Behind a round port in the front of a delivery robot's ABS shell sits a 22 g camera that watches the floor. Your part holds and aims it.

The port is 16 mm across, in a 3 mm wall that leans back 4.65°. The wall's outside is a show face and must stay free of screws and sink marks. On its inside, low ribs at least 30.3 mm apart, and two above, are there to locate the part.

The camera's body is 30 x 20 x 8 mm. From its front rises a nose 11 mm across and 10 mm long; beside it, 20 mm apart, are two 3.4 mm holes. The camera must look 25° below the horizontal, with the middle of its nose's tip 2.2 mm behind the wall's outer face and 0.5 mm up the wall from the port's centre on that face, so that the wall hides none of its 90 x 60° view. It has to come off for replacement. 1,000 a year.

The angle between the wall's normal and the view is 25 + 4.65 = 29.65°, so the part is a wedge: 2.7 mm thick at its upper edge and 15.2 mm at its lower. Moulded onto the shell, so thick a lump would sink the show face. A separate block, bonded on, avoids that.

Its section is the same all along, so I saw it from a bevelled ABS strip and drill it in a jig; at 1,000 a year that saves a mould. ABS on ABS also bonds well.

It is 30 mm long, which fits between the ribs with at least 0.15 mm on each side, and 22 mm high, a little more than the camera.

An 11.2 mm bore guides the nose with 0.1 mm all round, and the flat rear face sets the aim. Two 2.3 mm holes take thread-forming 2.9 mm screws from behind, so the camera comes off while the holder stays.

The part in CadQuery (millimetres):

```python
"""Camera holder. A wedge that is bonded behind the port and aims the camera. The camera's seat is z = 0; z points along its view, y toward the wedge's thin upper edge, and the nose's axis is x = y = 0."""

import math
import cadquery as cq

WALL = 3
PILOT = {2.9: 2.3, 3.9: 3.1}  # holes for thread-forming screws
SHELL_Z = 250
SHELL_HALF = 240
TOP_Z, TILT = 579, 6
SHOULDER = (215, 216, -4, 2.8)  # half width, half length, middle, fullness
SHOULDER_DROP = 20
CAMERA_NOSE = (11, 10)
CAMERA_PITCH = 20
HOLDER = (30, 22)
GLUE = 0.1
CAMERA_SET = 2.2
CAMERA_TILT = 25  # it ranges the floor from 0.3 to 1.6 m ahead, for stair edges and low obstacles; a stop from 1.2 m/s takes 0.5 m
TOP = cq.Location((0, 0, TOP_Z), (TILT, 0, 0))
SHOULDER_FRONT = (TOP * cq.Location((0, SHOULDER[2] - SHOULDER[1], -SHOULDER_DROP))).toTuple()[0]
FRONT_LEAN = math.degrees(math.atan2(SHELL_HALF + SHOULDER_FRONT[1], SHOULDER_FRONT[2] - SHELL_Z))
SIDES = (1, -1)


def cos(degrees):
    return math.cos(math.radians(degrees))


def tan(degrees):
    return math.tan(math.radians(degrees))


HOLDER_T = CAMERA_NOSE[1] + (CAMERA_SET - WALL - GLUE) / cos(CAMERA_TILT + FRONT_LEAN)
HOLDER_SECTION = [(-HOLDER[1] / 2, 0), (HOLDER[1] / 2, 0), *[(s * HOLDER[1] / 2, HOLDER_T - s * HOLDER[1] / 2 * tan(CAMERA_TILT + FRONT_LEAN)) for s in SIDES]]
CAMERA_SCREWS = [(s * CAMERA_PITCH / 2, 0) for s in SIDES]

holder = (
    cq.Workplane("YZ")
    .polyline(HOLDER_SECTION)
    .close()
    .extrude(HOLDER[0] / 2, both=True)
    .faces("<Z")
    .workplane(origin=(0, 0, 0))
    .hole(CAMERA_NOSE[0] + 2 * 0.1)
    .pushPoints(CAMERA_SCREWS)
    .hole(PILOT[2.9])
)

result = holder
```
